The water tank of our tile saw needs one part that both sets the water level and lets the slurry out when it's pulled by hand. Heights are from the underside of the tank floor. The floor is 3 mm thick with an 18.3 mm hole. Round the hole stands a boss, 28 mm across and 6.5 mm high, bored 22 mm from its top down to the floor. An 18 x 2.5 mm O-ring sits in that bore. Water above 35 mm must run away through the part, and below that nothing may leak. The bench is 10 mm under the floor. Dirty water and tile grit all day; 20,000 a year.

A standpipe does both jobs: its mouth at 35 mm is the overflow, and pulling it out opens the drain. I mould it in polypropylene, which water and slurry don't affect.

The lower end is 18.1 mm, an easy fit in the 18.3 mm hole. At the O-ring this leaves (22 - 18.07)/2 = 1.97 mm for a 2.5 mm section, about 21% squeeze, enough to seal and to hold the plug by friction. A 0.8 mm chamfer leads it through the ring. A flange 44 mm across and 2.5 mm thick lands on the boss and fixes the height.

The bore tapers from 14 mm at the mouth to 12.7 mm at the bottom, so one core pin draws out upward. The walls stay between about 2 and 3 mm. The tool parts under the flange.

CAD program (CadQuery, mm):

```python
"""Overflow plug, as it stands in the tank; z = 0 is the bench, 10 mm below the underside of the tank floor."""

import math

import cadquery as cq

DRAFT, RIB_DRAFT = 1, 0.5
BASE = 10
PLUG_D = 44
WATER_Z = 45
COLLAR_Z = 16.5
CHAMFER = 0.8


def narrowed(d, start, end, draft=DRAFT):
    """Radius at the end level of a post that narrows from start to end by the draft."""
    return d / 2 - abs(end - start) * math.tan(math.radians(draft))


bottom_r = narrowed(18.1, COLLAR_Z, BASE - 1, RIB_DRAFT)
chamfer_r = narrowed(18.1, COLLAR_Z, BASE - 1 + CHAMFER, RIB_DRAFT)

plug = (
    cq.Workplane("XZ")
    .polyline(
        [
            (narrowed(14, WATER_Z, BASE - 1), BASE - 1),
            (bottom_r - CHAMFER, BASE - 1),
            (chamfer_r, BASE - 1 + CHAMFER),
            (18.1 / 2, COLLAR_Z),
            (PLUG_D / 2, COLLAR_Z),
            (narrowed(PLUG_D, COLLAR_Z, COLLAR_Z + 2.5), COLLAR_Z + 2.5),
            (19 / 2, COLLAR_Z + 2.5),
            (narrowed(19, COLLAR_Z + 2.5, WATER_Z), WATER_Z),
            (14 / 2, WATER_Z),
        ]
    )
    .close()
    .revolve(360, (0, 0, 0), (0, 1, 0))
)

result = plug
```
